- The part of a trimmer that enters the nostril: it lets hair in, keeps skin out, and is the fixed half of the shears.
- Datum: its foot, on the axis; heights upward in mm.
- Room: at most 8.5 across, with at least 8 mm free above the head.
- Head: ABS, top at 1.6, 12.8 across there. It holds the guard's foot for good.
- Rotor: journal 6.88 across from 1.5 to 6.0, centred by this part.
- Blade: two opposite horns, 0.3 thick, centred on the axis and turning clockwise seen from above. Only a land 0.1 wide along each leading face touches; behind it a 45 degree bevel falls away. Their ends bear at 10.2, from radius 1.6 to 2.76; outside that a 45 degree shoulder 0.45 high, then edges that widen downward by 8 degrees.
- 8,000 rpm, blade pushed up with 0.17 N. No horn may drop into an opening.
- Tap water, skin. 300,000 a year.

It is half of a pair of shears, so it wants hardened stainless 420. A drawn cup would need nine slots sawn afterwards. Metal injection moulding forms them at once, and only the inside is ground, which also sharpens their edges.

The tube is 7.5 mm across and 10.6 high, so 9 mm stands free. Moulded 0.5 mm thick, it is ground to a 7 mm bore, which leaves 0.22 to 0.25 mm of wall, and 0.4 mm at the crown. A flange of 10 x 0.5 mm anchors it in the head.

Hair enters by a 3.5 mm port and slots 0.6 mm wide and 2.5 deep. There are nine, an odd number, so the two horns never cross the same part of a slot together. The slots run 1.2 mm beside the axis: a horn's end touches the next tooth about 2 degrees before it leaves the last, and can't drop in. It also makes the edges close like scissors. A rounded crown rim meets the skin.

The model, in FreeCAD:

```python
"""Guard."""

import FreeCAD as App
import Part
from FreeCAD import Vector
from math import radians, sin, tan

FRONT = Vector(0, -1, 0)  # the trimmer's front
GUARD_D, GUARD_H, GUARD_OUT, GUARD_ROUND = 7.5, 10.6, 9, 1.3
SLOTS, SLOT_W, SLOT_L, SLOT_TURN = 9, 0.6, 2.5, -26  # an odd number: when one horn passes a slot, the other is on a tooth
SLOT_SKEW = 1.2  # so far beside the axis that a horn's end reaches each tooth before it leaves the last, and cuts like scissors
GUARD_WALL, GUARD_DRAFT, PORT_D, FLANGE_D, FLANGE_ROUND = 0.5, 0.25, 3.5, 10, 0.6  # as moulded
GUARD_BORE, CROWN_T, TAPER, TAPER_L, CORNER = 7, 0.4, 8, 2.35, 0.45  # as ground: the bore narrows toward the crown


def profile(*corners):
    """A closed outline through (x, y) or (x, y, corner radius)."""
    points = [Vector(corner[0], 0, corner[1]) for corner in corners]
    stops = []  # one point at a sharp corner, three on the arc of a round one
    for i, corner in enumerate(corners):
        point = points[i]
        if len(corner) == 2:
            stops.append([point])
            continue
        radius = corner[2]
        back = (points[i - 1] - point).normalize()
        ahead = (points[(i + 1) % len(points)] - point).normalize()
        half = back.getAngle(ahead) / 2
        reach = radius / tan(half)
        middle = point + (back + ahead).normalize() * (radius / sin(half) - radius)
        stops.append([point + back * reach, middle, point + ahead * reach])
    edges = []
    for i, stop in enumerate(stops):
        edges.append(Part.LineSegment(stops[i - 1][-1], stop[0]).toShape())
        if len(stop) == 3:
            edges.append(Part.Arc(*stop).toShape())
    return Part.Face(Part.Wire(edges))


def tongue(width, bottom, top, x=0):
    """An upright outline with a round lower end."""
    left, right = x - width / 2, x + width / 2
    a, b = Vector(left, 0, top), Vector(left, 0, bottom + width / 2)
    c, d = Vector(right, 0, bottom + width / 2), Vector(right, 0, top)
    return Part.Face(Part.Wire([
        Part.LineSegment(a, b).toShape(),
        Part.Arc(b, Vector(x, 0, bottom), c).toShape(),
        Part.LineSegment(c, d).toShape(),
        Part.LineSegment(d, a).toShape(),
    ]))


def guard_cup():
    """The guard as moulded, without port and slots. Its inside follows the taper, on which the mould's slot ribs shut."""
    outer, inner, ceiling = GUARD_D / 2, GUARD_D / 2 - GUARD_WALL, GUARD_H - GUARD_WALL
    lean, narrowing = GUARD_OUT * tan(radians(GUARD_DRAFT)), TAPER_L * tan(radians(TAPER))
    return profile(
        (0, GUARD_H), (0, ceiling), (inner - narrowing, ceiling, GUARD_WALL), (inner - lean, ceiling - TAPER_L),
        (inner, 0, FLANGE_ROUND + GUARD_WALL), (FLANGE_D / 2, 0), (FLANGE_D / 2, GUARD_WALL), (outer, GUARD_WALL, FLANGE_ROUND),
        (outer, GUARD_H - GUARD_OUT), (outer - lean, GUARD_H, GUARD_ROUND),
    ).revolve(Vector(0, 0, 0), Vector(0, 0, 1), 360)


def taper_r(depth):
    """The radius of the guard's taper, so far under its crown."""
    return GUARD_BORE / 2 - (TAPER_L - depth) * tan(radians(TAPER))


def shear_line(top, depth=TAPER_L):
    """The guard's taper and shoulder, as ground. The blade follows them with a gap, and its end takes the spring's force."""
    return [(taper_r(depth), top - depth), (taper_r(CORNER), top - CORNER), (taper_r(CORNER) - CORNER, top)]


def guard_blank():
    """As sintered, with grinding stock inside."""
    slot = tongue(SLOT_W, GUARD_H - SLOT_L, GUARD_H, x=SLOT_SKEW).extrude(FRONT * GUARD_D)
    port = Part.makeCylinder(PORT_D / 2, GUARD_H)
    blank = guard_cup().cut(port)
    for i in range(SLOTS):
        blank = blank.cut(slot.rotated(Vector(0, 0, 0), Vector(0, 0, 1), SLOT_TURN + i * 360 / SLOTS))
    return blank


ceiling = GUARD_H - CROWN_T
bore = profile((0, 0), (GUARD_BORE / 2, 0), *shear_line(ceiling), (0, ceiling)).revolve(Vector(0, 0, 0), Vector(0, 0, 1), 360)

result = guard_blank().cut(bore).removeSplitter()
Part.show(result)
```
